A bench-top dispenser carries microplates under fixed nozzles on a flat stage. This part forms the left end of the plate's nest.

- Datum: centre of the seated plate, on the stage's top face; x forward, y right.
- The plate measures 85.48 mm in x and 127.76 mm in y. A spring at the opposite corner presses it against walls at x = -42.74 and y = -63.88. It needs about 0.7 mm of play in front.
- Users drop the plate in by hand, up to 1 mm off its place.
- The part holds two upright steel pins, 3 mm thick, at x = ±46, y = -70.5. A waste vessel hangs on them, with its ears resting 6 mm above the stage. Lifting it off pulls each pin with 4 N.
- The vessel's wall stands at y = -75.2. From y = -40 onward the plate's long sides stay open for fingers.
- The stage is 2 mm stainless sheet and may be drilled or tapped.
- Spilled buffer and 70% ethanol, 4 to 40 °C.
- 300 a year.

The plate must always come to rest against the same two walls, yet drop in easily. The guide is therefore a U, 100 x 33 x 6 mm. Its end and rear walls lie exactly on the plate's edges, and the front wall leaves 0.72 mm.

A 45° lead-in, 1.5 mm wide, runs along the top of all three walls and catches a plate set down 1 mm off. Below it, 4.5 mm of upright wall does the locating. The two arms reach 22 mm along the plate's sides and stop there, which leaves room for fingers.

The end bar is 11 mm wide because it also holds the vessel's pins and two countersunk M3 screws. The pin holes are 2.9 mm for 3 mm pins and run through the full 6 mm. Acetal stretches enough for that press fit, slides well against the plate and stands ethanol. It is milled from sheet, since 300 a year would hardly repay a mould. The 6 mm height puts the top face where the vessel's ears rest.

CAD program (CadQuery, mm):

```python
"""Plate guide."""

import cadquery as cq

GRIP = 0.1
PLATE = (85.48, 127.76, 14.35)
NEST = (86.2, 128.4)
LEAD_IN = 1.5
GUIDE_H = 6
GUIDE_END = 42
STAGE_HALF = (50, 75)
NEST_AT = ((NEST[0] - PLATE[0]) / 2, (NEST[1] - PLATE[1]) / 2)  # a spring presses the plate against the rear and left walls
GUIDE_HOLES = [(-25, -70.5), (25, -70.5)]
WASTE_PINS = [(-46, -70.5), (46, -70.5)]
CLEAR = {2.5: 2.9, 3: 3.4, 4: 4.5}


def guide(limits, screws):
    x0, x1, y0, y1 = limits
    nest = (
        cq.Workplane(origin=(*NEST_AT, 0))
        .rect(*NEST)
        .extrude(GUIDE_H)
        .rarray(*NEST, 2, 2)
        .circle(2.5)
        .extrude(GUIDE_H)
    )
    lead_in = (
        cq.Workplane(origin=(*NEST_AT, GUIDE_H))
        .rect(NEST[0] + 2 * LEAD_IN, NEST[1] + 2 * LEAD_IN)
        .workplane(offset=-2 * LEAD_IN)
        .rect(NEST[0] - 2 * LEAD_IN, NEST[1] - 2 * LEAD_IN)
        .loft(ruled=True)
    )
    return (
        cq.Workplane(origin=(x0, y0, 0))
        .box(x1 - x0, y1 - y0, GUIDE_H, centered=False)
        .edges("|Z")
        .fillet(2)
        .cut(nest)
        .cut(lead_in)
        .faces(">Z")
        .workplane(origin=(0, 0, GUIDE_H))
        .pushPoints(screws)
        .cskHole(CLEAR[3], 2 * 1.12 * 3, 90)
    )


result = (
    guide((-STAGE_HALF[0], STAGE_HALF[0], -STAGE_HALF[1], -GUIDE_END), GUIDE_HOLES)
    .faces(">Z")
    .workplane(origin=(0, 0, GUIDE_H))
    .pushPoints(WASTE_PINS)
    .hole(3 - GRIP)
)
```
